Design the part that forms the front leg and armrest on the right side of a folding camp chair. Heights are from the floor, depths from the front leg's axis.

- Leg: vertical. Its end stands at 5 mm in a foot with a 24.4 mm bore that must grip it.
- 6 mm pivots run front to back through the leg at 175 and 424 mm. A 25 mm tube stands against its rear face, drilled 6.3 mm at 88 and 117 mm.
- Rear post: vertical, 25 mm diameter, axis at 415 mm, drilled 6.3 mm front to back at 502 and 552 mm. The arm must hold it without rocking.
- A 282 mm long foam pad for a 25 mm round bar starts at 56 mm and needs a straight seat. Bare arm top: 600 to 650 mm high.

Loads: 400 N down on the arm; 200 N rearward on the post, up to 828 mm high. Outdoor use. 50,000 a year.

One tube can be leg, arm and post joint, so there is no joint at the front corner. I use 6061-T6, 25 x 1.5. With 400 N at mid-arm, 400 x 397 / 4 = 40 N·m over 614 mm³ gives 65 MPa, well under yield.

Both bends have a 50 mm radius, two diameters. The straight between them runs from 50 to 347 mm, which takes the pad.

Two round tubes would touch only along a line and rock. So the rear end turns down with its axis 18 mm before the post's, and is pressed to fit the post's front. At the lower rivet its two walls are squeezed into a solid 3 mm saddle. It opens out again by 544 mm, so that at the upper rivet, where the back's load bends the joint most, the section is still hollow and deep. The saddle's edges stop 3 mm before the post's axis, so the post goes in from behind.

The tube is bent and pressed soft, solution-treated, quenched and aged to T6, drilled in a jig, then powder coated. Ageing alone would leave it soft.

The part in CadQuery (millimetres):

```python
"""Arm. Front leg and arm; the rear end turns down and forms a saddle on the post."""

import cadquery as cq

TUBE, BEND_R = 25, 50
WALL = 1.5
DEPTH = 415
ARM_Z, POST_Z = 610, 828
ARM_END_Z, ARM_RIVET_Z = 491, (502, 552)
SADDLE_OFF, SADDLE_EDGE = 18, 3  # before the post's axis: the arm's axis, and the edges of its saddle
SADDLE_SHUT, SADDLE_OPEN = 511, 544  # the saddle stays hollow at the upper rivet, where the back's load bends it most
STRETCHER_RIVET_Z = (88, 117)
FOOT_SOLE = 3
DISC_T = 2
LEG_Z = FOOT_SOLE + DISC_T
GRIP = 0.3
HOLE = 6.3
LOW_Z = 175
LINK_Z = 424
LEG_HOLES = (*STRETCHER_RIVET_Z, LOW_Z, LINK_Z)


def arm_form(inset, saddle_r):
    """The arm as a solid, set in from its outer face. Its rear end is pressed shut round the post."""
    rear = DEPTH - SADDLE_OFF
    path = (
        cq.Workplane("YZ")
        .moveTo(0, LEG_Z)
        .lineTo(0, ARM_Z - BEND_R)
        .tangentArcPoint((BEND_R, ARM_Z), relative=False)
        .lineTo(rear - BEND_R, ARM_Z)
        .tangentArcPoint((rear, ARM_Z - BEND_R), relative=False)
        .lineTo(rear, SADDLE_OPEN)
        .wire()
    )
    tube = cq.Workplane("XY", origin=(0, 0, LEG_Z)).circle(TUBE / 2 - inset).sweep(path)
    neck = (
        cq.Workplane("XY", origin=(0, rear, SADDLE_OPEN))
        .circle(TUBE / 2 - inset)
        .workplane(offset=SADDLE_SHUT - SADDLE_OPEN)
        .center(0, SADDLE_OFF)
        .circle(saddle_r)
        .loft()
    )
    post_axis = cq.Workplane("XY", origin=(0, DEPTH, ARM_END_Z))
    saddle = post_axis.circle(saddle_r).extrude(SADDLE_SHUT - ARM_END_Z)
    post = post_axis.circle(TUBE / 2 + inset).extrude(POST_Z / 2, both=True)
    behind = cq.Workplane("XY", origin=(0, DEPTH - SADDLE_EDGE - inset, ARM_END_Z)).box(
        2 * TUBE, 2 * TUBE, POST_Z, centered=(True, False, True)
    )
    return tube.union(neck).union(saddle).cut(post).cut(behind)


def arm_holes(y, heights):
    """Pins for the holes that run from front to back through the tube at y."""
    return (
        cq.Workplane("XZ", origin=(0, y, 0))
        .pushPoints([(0, z) for z in heights])
        .circle(HOLE / 2)
        .extrude(TUBE, both=True)
    )


result = (
    arm_form(0, TUBE / 2 + 2 * WALL)
    .cut(arm_form(WALL, TUBE / 2 + WALL - GRIP))
    .cut(arm_holes(0, LEG_HOLES))
    .cut(arm_holes(DEPTH - SADDLE_OFF, ARM_RIVET_Z))
)
```
